- Hangs a small gear motor under a sloping chip track, where it drives a roller above by a round belt.
- Datum: the track's flat underside is z = 0; x = 0 is the track's middle; y = 0 lies under the roller's axis.
- Track: two M4 threads at x = 0, y = ±10.
- Motor: 25 mm diameter, 56 long, 95 g. Its face lies at x = 24 with the shaft pointing to +x, axis at z = −22. Boss 7 mm; two M3 threads at y = ±8.5 from the axis.
- Belt plane at x = 34. The belt is elastic and moulded endless, and is stretched onto fixed centres.
- Torque 0.1 N m on a 4.85 mm belt radius, so about 20 N of pull.
- Indoors, dry. 100 a year.

An L of 2 mm steel does this: one flange against the track, one across the motor's face. It is laser-cut with all its holes and folded once, so it needs no drilling. It is 34 mm wide, which covers the 25 mm motor and leaves metal around the M4 screws at ±10.

The motor sits under the upper flange with its shaft through a 7.2 mm hole. At 22 mm below the track, the motor's body clears the flange by 7.5 mm, enough for the heads of the two track screws. The belt pulls upwards, 12 mm beyond the bracket's contact with the track, so the screws see only about half of its force.

The belt takes up its own slack, so the holes are plain and round, with no slots to set. Tumbling breaks the edges, and black powder coat keeps rust off. The 7.2 mm hole is plugged for coating: 0.06 to 0.1 mm of powder on each side would narrow it to 7.08 to 7.0 mm, which can leave the 7 mm boss no play.

The model, in FreeCAD:

```python
"""Advance bracket. Here the track's underside is at z = -12, and the roller's axis is over y = -187."""

import math

import FreeCAD as App
import Part
from FreeCAD import Vector

X, Z = Vector(1, 0, 0), Vector(0, 0, 1)
CLEAR = {2.5: 2.7, 3: 3.4, 4: 4.5, 5: 5.5, 6: 6.6}
SHEET = 2
SLIDE_THICK = 12
ROLLERS = (-187, -208)
ADVANCE_AXIS = -34
ADVANCE_FACE = 24
ADVANCE_SCREWS = 17
ADVANCE_BRACKET_HOLES = [(0, ROLLERS[0] + y) for y in (-10, 10)]


def level(points, z):
    return [Vector(x, y, z) for x, y in points]


def drill(shape, d, mouths, out, depth):
    return shape.cut([Part.makeCylinder(d / 2, depth, p, -out) for p in mouths])


y, top = ROLLERS[0], -SLIDE_THICK
side, bottom = ADVANCE_FACE + SHEET, ADVANCE_AXIS - 13
inner, outer = SHEET, 2 * SHEET  # bend radii
bend_x, bend_z = side - outer, top - outer


def at(x, z):
    return Vector(x, y - 17, z)


def on_bend(radius):
    """The middle of the bend's arc."""
    return at(bend_x + radius * math.sqrt(0.5), bend_z + radius * math.sqrt(0.5))


section = Part.Wire([edge.toShape() for edge in (
    Part.LineSegment(at(side, bottom), at(side, bend_z)),
    Part.Arc(at(side, bend_z), on_bend(outer), at(bend_x, top)),
    Part.LineSegment(at(bend_x, top), at(-9, top)),
    Part.LineSegment(at(-9, top), at(-9, top - SHEET)),
    Part.LineSegment(at(-9, top - SHEET), at(bend_x, top - SHEET)),
    Part.Arc(at(bend_x, top - SHEET), on_bend(inner), at(ADVANCE_FACE, bend_z)),
    Part.LineSegment(at(ADVANCE_FACE, bend_z), at(ADVANCE_FACE, bottom)),
    Part.LineSegment(at(ADVANCE_FACE, bottom), at(side, bottom)),
)])
bracket = Part.Face(section).extrude(Vector(0, 2 * 17, 0))
bracket = drill(bracket, CLEAR[4], level(ADVANCE_BRACKET_HOLES, top), Z, SHEET)
bracket = drill(bracket, 7.2, [Vector(ADVANCE_FACE, y, ADVANCE_AXIS)], -X, SHEET)
bracket = drill(bracket, CLEAR[3], [Vector(ADVANCE_FACE, y + s * ADVANCE_SCREWS / 2, ADVANCE_AXIS) for s in (-1, 1)], -X, SHEET)

result = bracket
Part.show(result)
```
